- One of two halves that hide a toy's head and swing aside to show it. Sizes are for the shut helmet: x from the toy's middle toward this half, y fore and aft, z above the floor.
- Hinge: Ø2 rod along y at x 41, z 181; its lugs, 8 wide, begin at y ±19.
- Drive: a Ø2.9 pin along y, within y ±3.3, moves straight up 11 mm at x 35, from z 175.5 to 186.5. It must turn the half 85° and bring it back. The lever that carries it stands in front, at y −3.4 to −6, and reaches x 36.9.
- Deck below: top at z 176, open for the drive out to x 42, from y −6.2 (front) to 4.2.
- Rests: pads at x 25 to 27.5, z 176.8 (shut), and x 47 to 48.4, z 177.5 (open).
- Head inside: to x 30, y −29 (front) to 21, z 208.
- Window pane, 1.2 thick, in front: x 5 to 36, z 194 to 223.
- Horn peg, 5 × 3.4 oval, enters at x 21.4, z 227, pointing inward 42.5° below level.
- Envelope: x 50, y ±46, z 238.
- 100,000 yearly; one slide at most.

The pin moves straight while the half turns, so its distance from the hinge changes from 6 mm at mid-travel to 6 / cos 42.5° = 8.1 mm at the ends. I give the half a finger 10 mm long with an open slot of 3.1 mm. The slot drives both ways, and the half needs no spring of its own.

The shell is a dome of 45 mm radius, flattened to 41.5 mm in depth, with a wall of 2.6 mm at the sides and 1.8 mm at the crown. It is moulded in HIPS, to which the pane can be cemented. The pane sits in a rebate 1.2 mm deep on a 1.2 mm ledge.

The mould opens fore and aft, which frees the window, visor, crest and hinge bore. The single slide forms the inside and leaves inward, 42.5° below level. Slot and horn hole point the same way, so it forms those too.

The knuckle fills the space between the lugs with 0.2 mm play at each end; its bore is 2.15 mm in the middle, but draft widens it to 2.48 mm at the ends, so on the Ø2 rod the half can rock 0.7° either way, which is 0.8 mm at the top of the seam.

CAD program (CadQuery, mm):

```python
"""Left helmet half. It is drawn as the right half and mirrored, so it lies at minus x, where the brief counts x toward it; the front is minus y."""

from math import cos, hypot, radians, sin, sqrt, tan
import cadquery as cq

SIDES = (-1, 1)
DRAFT = 1.0
FINE_DRAFT = 0.6
PLAY = 0.2  # running play of moulded pieces
HINGE_X = 41
HINGE_Z = 181
LUG_W = 8
LUG_DEPTH = (19, 22.5, 25.5)
ROD_D = 2
HELMET_OPEN, DOME_Z, DOME_R, DOME_DEPTH, DOME_WALL, SEAM_GAP = 85, 187.5, 45, 41.5, 2.6, 0.25
COLLAR_Z, COLLAR_IN, BARREL_D, SERRATION = (176.8, 180.5), 1.4, 6, (21, 23.4, 25.8, 33, 36, 39, 42, 45)
WINDOW = ((5, 194), (13, 194), (13, 199), (34, 199), (36, 206), (29.5, 213.5), (21, 219), (12, 222), (5, 223))
WINDOW_T = 1.2
WINDOW_LEDGE = 1.2
HORN_PEG = (21.4, 227, 5, 3.4, 6)
PIN_ARM, FORK_SLOT, FINGER_T, FINGER_L, FINGER_BACK = 6, 3.1, 6, 10, 4.2  # the fork on each half
LEAD_IN = 0.4


def onward(point, length, angle):
    return point[0] + length * cos(radians(angle)), point[1] + length * sin(radians(angle))


def block(x0, x1, y0, y1, z0, z1):
    return cq.Workplane().box(x1 - x0, y1 - y0, z1 - z0, centered=False).translate((x0, y0, z0))


def grown(points, by):
    """The corners of an outline whose sides all move outward, its corners staying sharp."""
    following = points[1:] + points[:1]
    area = sum(a[0] * b[1] - b[0] * a[1] for a, b in zip(points, following))
    way = 1 if area > 0 else -1
    normals = []
    for a, b in zip(points, following):
        length = hypot(b[0] - a[0], b[1] - a[1])
        normals.append((way * (b[1] - a[1]) / length, way * (a[0] - b[0]) / length))
    moved = []
    for i, (x, z) in enumerate(points):
        m, n = normals[i - 1], normals[i]
        reach = by / (1 + m[0] * n[0] + m[1] * n[1])
        moved.append((x + reach * (m[0] + n[0]), z + reach * (m[1] + n[1])))
    return moved


def post(points, depth0, depth1, taper=DRAFT):
    """An outline in x and z, true at depth0 before the parting, drawn in by the taper toward depth1."""
    end = grown(points, -(depth1 - depth0) * tan(radians(taper)))
    wires = [
        cq.Wire.makePolygon([cq.Vector(x, -depth, z) for x, z in outline], close=True)
        for outline, depth in ((points, depth0), (end, depth1))
    ]
    return cq.Workplane(obj=cq.Solid.makeLoft(wires, True))


def round_post(x, z, d, y0, y1, taper=DRAFT):
    """A round post along Y, true at y0, drawn in by the taper toward y1."""
    length = abs(y1 - y0)
    way = cq.Vector(0, 1 if y1 > y0 else -1, 0)
    end = d / 2 - length * tan(radians(taper))
    return cq.Workplane(obj=cq.Solid.makeCone(d / 2, end, length, cq.Vector(x, y0, z), way))


def across_y(points, y0, y1):
    """An outline in X and Z, drawn along Y."""
    return cq.Workplane("XZ", origin=(0, y1, 0)).polyline(points).close().extrude(y1 - y0)


FINGER_ANGLE = 180 + HELMET_OPEN / 2


def dome(proud=0, raised=0):
    ball = cq.Workplane().sphere(DOME_R + proud).rotate((0, 0, 0), (0, 0, 1), 180)
    flatter = cq.Matrix([[1, 0, 0, 0], [0, (DOME_DEPTH + proud) / (DOME_R + proud), 0, 0], [0, 0, 1, 0]])
    return cq.Workplane(obj=ball.val().transformGeometry(flatter)).translate((0, 0, DOME_Z + raised))


def helmet_skirt(inset, top):
    flare = 0.2
    return (
        cq.Workplane("XY", origin=(0, 0, top - 15))
        .ellipse(DOME_R - inset + flare, DOME_DEPTH - inset + flare, 180)
        .workplane(offset=15)
        .ellipse(DOME_R - inset, DOME_DEPTH - inset, 180)
        .loft()
    )


def helmet_room(wall=DOME_WALL):
    middle = DOME_Z + 0.8
    return dome(-wall, 0.8).intersect(block(-60, 60, -60, 60, middle, 250)).union(helmet_skirt(wall, middle))


def relief(body, proud, sunk=0.6):
    """The part of a body that lies on the dome as a thin layer."""
    return dome(proud).cut(dome(-sunk)).intersect(body)


def two_way(points, half, taper=DRAFT):
    """An outline in x and z, drawn out to front and rear from the helmet's parting."""
    return post(points, 0, half, taper).mirror("XZ", union=True)


def round_two_way(x, z, d, half, taper=DRAFT):
    return round_post(x, z, d, 0, -half, taper).union(round_post(x, z, d, 0, half, taper))


def window_cutter(wider):
    return post(grown(WINDOW, wider), 8, 50, -FINE_DRAFT)


def horn_peg(wider=0):
    x, z, width, thick, length = HORN_PEG
    plane = cq.Plane(
        origin=(x, 0, z),
        xDir=(0, 1, 0),
        normal=(cos(radians(FINGER_ANGLE)), 0, sin(radians(FINGER_ANGLE))),
    )
    return (
        cq.Workplane(plane)
        .workplane(offset=-3)
        .ellipse((thick + wider) / 2, (width + wider) / 2)
        .extrude(length + 3)
    )


def helmet_blank():
    blank = dome().intersect(block(-60, 60, -60, 60, COLLAR_Z[1], 250))
    blank = blank.union(
        cq.Workplane("XY", origin=(0, 0, COLLAR_Z[0]))
        .ellipse(DOME_R - COLLAR_IN, DOME_DEPTH - COLLAR_IN, 180)
        .extrude(COLLAR_Z[1] + 1 - COLLAR_Z[0])
    )
    blank = blank.union(relief(block(-2, 3.6, -50, -3, 182, 229), 0.5))
    groove = cq.Workplane("XZ", origin=(24.5, -3, 194.5)).slot2D(6 + 1.6, 1.6).extrude(47)
    blank = blank.union(relief(groove, 1))
    arch = (
        cq.Workplane("XZ", origin=(0, 50, 184)).circle(41).extrude(47)
        .cut(cq.Workplane("XZ", origin=(0, 50, 181.5)).circle(37.5).extrude(47))
        .intersect(block(-2, 50, 3, 50, 198, 240))
    )
    blank = blank.union(relief(arch, 0.7))

    # rear visor
    side = (
        cq.Workplane("YZ", origin=(-5, 0, 0))
        .polyline([(5, 210), (27, 210), (22, 230), (5, 230)])
        .close()
        .extrude(45)
    )
    visor = two_way([(-2, 221.5), (24, 219.5), (21.5, 226.5), (-2, 227.5)], 26, 3)
    blank = blank.union(visor.intersect(side))

    for x in (34.8, 39.4):
        reach = DOME_DEPTH * sqrt(1 - (x * x + 16) / DOME_R**2)
        blank = blank.union(round_post(x, 191.5, 4.4, 4, reach + 3, FINE_DRAFT).edges(">Y").fillet(0.6))

    blank = blank.union(two_way([(29, 222.6), (39, 222.8), (45.4, 211.6), (37, 207)], 2.2, 3))  # crest
    teeth = [onward((0, DOME_Z), DOME_R + (2.6, 1.6)[k % 2], 31 + 1.2 * k) for k in range(13)]
    blank = blank.union(
        two_way([onward((0, DOME_Z), DOME_R - 1, 31), *teeth, onward((0, DOME_Z), DOME_R - 1, 45.4)], 3.4, 3)
    )
    blank = blank.union(relief(block(-2, 1.3, 3, 50, COLLAR_Z[1] + 0.5, 231.5), 0.9))  # lip along the seam
    blank = blank.union(two_way([(42, 202.5), (45.4, 202), (47.4, 195), (42, 194)], 4, 3))
    for a in SERRATION:
        blank = blank.union(round_two_way(*onward((0, DOME_Z), DOME_R + 0.1, a), 1.6, 3.5, 3))

    blank = blank.cut(under_finger(1.3))
    blank = blank.cut(under_finger(-20).intersect(block(-60, 60, -60, 60, 160, COLLAR_Z[1] + 0.3)))
    for s in SIDES:
        start = LUG_DEPTH[0] - PLAY
        blank = blank.cut(
            cq.Workplane("XZ", origin=(HINGE_X, s * start, HINGE_Z))
            .circle((LUG_W + 2.4) / 2)
            .extrude(-s * (50 - start))
        )
    blank = blank.cut(window_cutter(-WINDOW_LEDGE))
    blank = blank.cut(window_cutter(0).cut(dome(-WINDOW_T)))
    return blank.intersect(block(SEAM_GAP, 60, -60, 60, 160, 250))


def on_finger(along, aside):
    """A point along and beside the finger that the head's lever lifts, from the hinge."""
    return onward(onward((HINGE_X, HINGE_Z), along, FINGER_ANGLE), aside, FINGER_ANGLE - 90)


def under_finger(root, half=60):
    """All that lies under the finger's back, which slopes one degree to its tip."""
    back = [on_finger(along, FINGER_BACK - along * tan(radians(DRAFT))) for along in (root, 90)]
    return across_y([*back, on_finger(90, -90), on_finger(root, -90)], -half, half)


def helmet_knuckle():
    """The hinge's barrel, and the fork in which the head's lever works the half both ways."""
    half = LUG_DEPTH[0] - PLAY
    web = [on_finger(*p) for p in ((1.5, 0), (1.5, 5), (-9, 5), (-9, -1.5), (0, -1.5))]
    fork = [on_finger(*p) for p in ((0, 5), (FINGER_L, 5), (FINGER_L, 0.4 - FINGER_BACK), (PIN_ARM - 1.5, 0.2 - FINGER_BACK), (0, 0.3 - BARREL_D / 2))]
    slot_start, slot_end = PIN_ARM - 0.2, 2 * FINGER_L
    slot = (
        cq.Workplane("XZ", origin=(0, FINGER_T / 2, 0))
        .center(*on_finger((slot_start + slot_end) / 2, 0))
        .slot2D(slot_end - slot_start + FORK_SLOT, FORK_SLOT, FINGER_ANGLE)
        .extrude(FINGER_T)
    )
    finger = across_y(fork, -FINGER_T / 2, FINGER_T / 2).edges("|Y").fillet(0.6).cut(slot)
    return (
        two_way(web, half, FINE_DRAFT)
        .intersect(dome(-0.5))
        .union(finger)
        .intersect(under_finger(-20))
        .union(round_two_way(HINGE_X, HINGE_Z, BARREL_D, half, FINE_DRAFT))
    )


def hinge_bore():
    """The rod's hole, with a chamfer at its front mouth."""
    radius = (ROD_D + 0.45) / 2
    mouth = cq.Solid.makeCone(
        radius + LEAD_IN,
        radius - 0.1,
        LEAD_IN + 0.1,
        cq.Vector(HINGE_X, PLAY - LUG_DEPTH[0], HINGE_Z),
        cq.Vector(0, 1, 0),
    )
    return round_two_way(HINGE_X, HINGE_Z, ROD_D + 0.15, LUG_DEPTH[0], -0.5).union(cq.Workplane(obj=mouth))


def make_right_helmet():
    return (
        helmet_blank()
        .cut(helmet_room())
        .union(helmet_knuckle())
        .cut(hinge_bore())
        .cut(horn_peg(-0.1))
    )


part = make_right_helmet()

result = part.mirror("YZ")
```
